On a small needle valve for vacuum and gas, this nut presses a gland onto the soft packing round the stem, and has to be retightened with a spanner as the packing wears. With the bonnet's shoulder as datum, the bonnet's M12 × 1 outside thread, in 304 stainless, runs from 1.5 to 12 mm above it, the gland, 8.9 mm across, ends at 15 mm, and the 4.94 mm stem turns and rises through the nut to a cross handle whose underside is 35 mm up when shut. Full packing pressure takes about 450 N, the handle gets sideways knocks, and 600 nuts are needed a year.

A nut with one long bore is lathe work, so I turn it from hexagon bar, 17 across flats, which brings the spanner faces with it. It is 304, for a bare part in a laboratory. The bonnet is 304 too, and two such threads can gall when they are tightened dry, so the nut's thread must get anti-seize paste before it goes on. The packing keeps the paste away from the gas.

The nut starts 2 mm above the bonnet's shoulder and can take up 1.5 mm of wear before its thread ends. The inside thread is 11.5 deep and the drilled floor is at 13, so the floor meets the gland at 15 above the datum. About 10 mm of thread is engaged, ample for 450 N.

Above the hexagon a 14 mm round neck carries the bore on. The bore is 5.1, so the stem has 0.16 mm of play over a length of 14 mm. That limits how far a knocked handle can tilt the stem in the packing. The neck ends 29 mm up, 6 mm below the shut handle. Its end is coned, and the hexagon's corners are chamfered.

The model, in build123d:

```python
"""Packing nut. Heights count from the valve's gas axis, 24 mm below the bonnet's shoulder."""

import math
from build123d import *

NUT_FLATS = 17
BONNET_THREAD = (12, 1)
NEEDLE_HOLE = 5.1
NUT_TAPPED = (11.5, 13)
NUT_FOOT, NUT_HEX, NUT_TOP, NUT_NECK, NUT_CONE = 26, 40, 53, 14, 2.5
Z = Vector(0, 0, 1)


def facing(way, *point):
    """A place whose z axis points the given way."""
    return Plane(origin=point, z_dir=way).location


def outline(points, plane=Plane.XY):
    """A sketch through corner points; on Plane.XZ they are radius and height of a turned piece."""
    return plane * Face(Wire.make_polygon(points))


def hexagon(flats, z=0):
    with BuildSketch(Plane.XY.offset(z)) as section:
        RegularPolygon(flats / 2, 6, major_radius=False)
    return section.sketch


def chamfered_hexagon(flats, start, end):
    """Turned outline that takes the corners off both ends of a hexagon, at 30 degrees."""
    face, out = flats / 2 - 0.3, 2
    drop = math.copysign(out * math.tan(math.radians(30)), end - start)
    return [(face, start), (face + out, start + drop), (face + out, end - drop), (face, end)]


def tap_drill(size):
    return round(size[0] - size[1], 1)


def tapped(size, depths):
    """A blind thread as the sizes of a counterbored hole."""
    return tap_drill(size) / 2, size[0] / 2, *depths


r = NUT_NECK / 2
with BuildPart() as nut:
    extrude(hexagon(NUT_FLATS, NUT_FOOT), amount=NUT_TOP - NUT_FOOT)
    neck = [(r, NUT_HEX), (r, NUT_TOP - NUT_CONE), (r - NUT_CONE, NUT_TOP), (0, NUT_TOP)]
    revolve(outline([(0, NUT_FOOT), *chamfered_hexagon(NUT_FLATS, NUT_FOOT, NUT_HEX), *neck], Plane.XZ), mode=Mode.INTERSECT)
    with Locations((0, 0, NUT_TOP)):
        Hole(NEEDLE_HOLE / 2)
    with Locations(facing(-Z, 0, 0, NUT_FOOT)):
        CounterBoreHole(*tapped(BONNET_THREAD, NUT_TAPPED))

result = nut.part
```
